- Floor for a cargo tricycle's battery dock, above the rear mudguard.
- Datum: centre of the tray's underside; x across, y rearward.
- Dock: 130 mm wide and 370 long, flat base, with M5 threads at the corners of a 60 x 300 mm rectangle and one at the centre. The centre one takes the mudguard's screw from below.
- Carrier: four steel legs of 9.5 mm. The pairs' inner sides are 147.7 mm apart, and at this height the legs cross at y = 79 and -79.
- A steel brace of 9.5 mm lies under the front end on the centre line; a lamp tab joins the underside 10 mm from the rear end.
- The key enters the dock's side at least 25 mm above the underside.
- Load: 4 kg at 5 g, 200 N.
- Outdoors; 300 a year.

I make the tray from 3.04 mm S355 sheet, laser-cut and folded up along both sides. The folds stiffen the floor, which overhangs the legs by 111 mm at each end, and they give upright faces to weld to the legs.

The outside width is 147.7 mm, so the sides touch all four legs. With a 3.5 mm inside bend radius the flat floor is 134.6 mm wide, and the 130 mm dock sits down without riding on the bends. The sides stand 17 mm high, below the key.

The length is 380 mm, 5 mm more than the dock at each end. Five 5.5 mm holes match its threads; all lie well inside the bends, so they can be cut in the flat blank. The corners are rounded to 8 mm. The blank is too large to tumble, so its edges are brushed before powder coating to keep them from cutting leads or shedding paint.

CAD program (CadQuery, mm):

```python
"""Battery tray."""

import cadquery as cq

SIDES = (-1, 1)
SHEET = 3.04
THICK = 6.35
BEND_R = 3.5
REAR_SPACING = 135
DROP_OUT = REAR_SPACING / 2 + THICK
TRAY_L = 380
TRAY_H = 17
TRAY_HOLES = (60, 300)
DOCK_HOLES = [(0, 0), *[(x * TRAY_HOLES[0] / 2, y * TRAY_HOLES[1] / 2) for x in SIDES for y in SIDES]]  # the middle one takes the mudguard's screw

inside = (
    cq.Workplane("XY", origin=(0, 0, SHEET))
    .box(2 * (DROP_OUT - SHEET), TRAY_L, TRAY_H, centered=(True, True, False))
    .edges("|Y and <Z")
    .fillet(BEND_R)
)

holes = cq.Workplane("XY").pushPoints(DOCK_HOLES).circle(5.5 / 2).extrude(SHEET)

result = (
    cq.Workplane("XY")
    .box(2 * DROP_OUT, TRAY_L, TRAY_H, centered=(True, True, False))
    .edges("|Y and <Z")
    .fillet(BEND_R + SHEET)
    .cut(inside)
    .edges("|X and >Z")
    .fillet(8)
    .cut(holes)
)
```
